Design the motor pinion for an ankle actuator in a powered leg; one per leg, 10 legs a year.

It drives a 36-tooth gear at 3:1. That gear has normal module 0.7, 45 degree left-hand helix, teeth shifted outward by one module, and an 8 mm face; the centres are 25.05 mm apart.

From the motor's face, along its shaft:
- gear face from 20 to 28 mm
- two ball bearings, bore 8 mm, at 4 to 7.5 and 16 to 19.5 mm; their inner rings' lands are 9.2 mm across
- motor shaft 5 mm, 24 mm long, with a flat 0.5 mm deep from 5 mm outward.

Peak torque is 0.42 N m, in both directions, with quick reversals. The motor must come off without disturbing the pinion, and its shaft must carry no side load or thrust. A lugless snap ring for an 8 mm shaft, 0.8 mm thick, is in stock. Grease only.

At 45 degrees the teeth push along the axis as hard as they push round it: 0.42/0.0059 = 71 N each. The bearings have to take that, so teeth and hub are one piece.

The pinion has 12 right-hand teeth, shifted by one module like the gear's. That fills the 25.05 mm centres with a stock module 0.7 hob, and leaves 3 mm of steel between tooth root and bore.

The hub is ground to 7.99 mm for the bearings. A shoulder of 9.2 mm meets the first inner ring. A groove of 7.4 mm, with 0.1 mm of play, takes the snap ring behind the second.

The motor's shaft slides into a bore of 5.06 mm with a flat, which grips over 11 mm and gives torque alone. Toward both ends the bore opens to 5.5 mm.

It is turned from 16MnCr5, broached for the flat and hobbed. The teeth are then case-hardened against the reversals, and the hub ground last.

The model, in FreeCAD:

```python
"""Pinion. Its hub runs in two ball bearings, between its shoulder and a snap ring. The motor's shaft slides into it, greased, and gives it torque alone by its flat. The middle of the teeth is z = 0, 24 mm from the motor's face, and z points away from the motor."""

import math
import FreeCAD as App
import Part
from FreeCAD import Vector

PLAY = 0.1  # end float at each face
RUNNING = 0.06
SLIP = 0.01  # under a ball bearing's bore, g6
LEAD_IN = 0.3
CLEAR = {1.6: 1.8, 2: 2.4, 2.2: 2.6, 2.5: 2.9, 2.9: 3.3, 3: 3.4, 4: 4.5, 5: 5.5, 6: 6.6}
GEAR_MODULE = 0.7
HELIX = 45
PINION_TEETH = 12
GEAR_FACE = 8
BACKLASH = 0.05
GEAR_SHIFT = 1
TIP_RELIEF = 0.13
HOUSING_REAR = -9
GEAR_X = 15
PINION_HUB, PINION_SHOULDER, PINION_GRIP = 8, 0.5, 11
SHAFT_FLAT, FLAT_FROM = 0.5, 5  # on the motor's shaft: its depth, and its start from the motor's face
PINION_BEARING_W = 3.5
PINION_LANDS = (9.2, 10.8)
SPACER_L = 8.5
RING_GROOVE = 7.4
RING_T = 0.8
RING_LAND = 1
ANKLE_MOTOR = dict(d=30, length=64, encoder=(26, 12), shaft=5, reach=24, pilot=12, screw=3, circle=21)
Z = Vector(0, 0, 1)


def turn(profile):
    """Revolves a profile in radius and z."""
    points = [Vector(r, 0, z) for r, z in profile]
    return Part.Face(Part.makePolygon(points + points[:1])).revolve(Vector(), Z, 360)


def involute_wheel(module, teeth, helix=0, shift=0, relief=0):
    """The transverse section of a 20 degree gear, with a tooth on x."""
    stretch = 1 / math.cos(math.radians(helix))
    pitch, pressure = module * stretch * teeth / 2, math.atan(math.tan(math.radians(20)) * stretch)
    base, tip, root = pitch * math.cos(pressure), pitch + (1 + shift) * module - relief, pitch - (1.25 - shift) * module

    def involute(r):
        a = math.acos(min(base / r, 1))
        return math.tan(a) - a

    def half(r):
        return ((math.pi + 4 * shift * math.tan(math.radians(20))) / teeth - BACKLASH / pitch) / 2 + involute(pitch) - involute(r)

    def polar(r, a):
        return Vector(r * math.cos(a), r * math.sin(a), 0)

    def spline(points):
        curve = Part.BSplineCurve()
        curve.interpolate(points)
        return curve.toShape()

    radii = [root + (tip - root) * k / 5 for k in range(6)]
    edges = []
    for k in range(teeth):
        a, step = 2 * math.pi * k / teeth, 2 * math.pi / teeth
        edges.append(spline([polar(r, a - half(r)) for r in radii]))
        edges.append(Part.Arc(polar(tip, a - half(tip)), polar(tip, a), polar(tip, a + half(tip))).toShape())
        edges.append(spline([polar(r, a + half(r)) for r in reversed(radii)]))
        edges.append(Part.Arc(polar(root, a + half(root)), polar(root, a + step / 2), polar(root, a + step - half(root))).toShape())
    return Part.Wire(edges)


def pitch_radius(teeth):
    return GEAR_MODULE * teeth / 2 / math.cos(math.radians(HELIX))


def helical_teeth(teeth, hand):
    twist = hand * math.degrees(GEAR_FACE * math.tan(math.radians(HELIX)) / pitch_radius(teeth))
    spine = Part.Wire([Part.makeLine(Vector(), Vector(0, 0, GEAR_FACE))])
    helix = Part.makeHelix(360 / abs(twist) * GEAR_FACE, GEAR_FACE, 1, 0, hand < 0)
    sweep = Part.BRepOffsetAPI.MakePipeShell(spine)
    sweep.setAuxiliarySpine(Part.Wire(helix.Edges), True, 0)
    sweep.add(involute_wheel(GEAR_MODULE, teeth, HELIX, GEAR_SHIFT, TIP_RELIEF))
    sweep.build()
    sweep.makeSolid()
    wheel = sweep.shape()
    wheel.rotate(Vector(), Z, -twist / 2)
    wheel.translate(Vector(0, 0, -GEAR_FACE / 2))
    return wheel


def shaft_socket(motor, z0, length):
    """It fits the motor's shaft from z0 over that length, and is relieved toward both ends."""
    r = (motor["shaft"] + RUNNING) / 2
    grip = Part.makeCylinder(r, length, Vector(0, 0, z0))
    grip = grip.cut(Part.makeBox(r + SHAFT_FLAT, 2 * r + 2, length + 2, Vector(r - SHAFT_FLAT, -r - 1, z0 - 1)))
    reliefs = [Part.makeCylinder(CLEAR[motor["shaft"]] / 2, 20, Vector(0, 0, z), out) for z, out in ((z0, -Z), (z0 + length, Z))]
    return [grip, *reliefs]


PINION_SEAT = -GEAR_FACE / 2 - PINION_SHOULDER
PINION_GROOVE = PINION_SEAT - 2 * PINION_BEARING_W - SPACER_L - RING_T - PLAY
PINION_END = PINION_GROOVE - RING_LAND
GRIP_FROM = HOUSING_REAR + FLAT_FROM + 0.5 - GEAR_X
PINION_JOURNAL = PINION_HUB - SLIP

pinion = helical_teeth(PINION_TEETH, 1)
hub, land, groove, flank = PINION_JOURNAL / 2, PINION_LANDS[0] / 2, RING_GROOVE / 2, PINION_GROOVE + RING_T + PLAY
pinion = pinion.fuse(turn([(0, PINION_END), (hub - LEAD_IN, PINION_END), (hub, PINION_END + LEAD_IN), (hub, PINION_GROOVE), (groove, PINION_GROOVE), (groove, flank), (hub, flank), (hub, PINION_SEAT), (land, PINION_SEAT), (land, 0), (0, 0)])).removeSplitter()
for tool in shaft_socket(ANKLE_MOTOR, GRIP_FROM, PINION_GRIP):
    pinion = pinion.cut(tool)

result = pinion
Part.show(result)
```
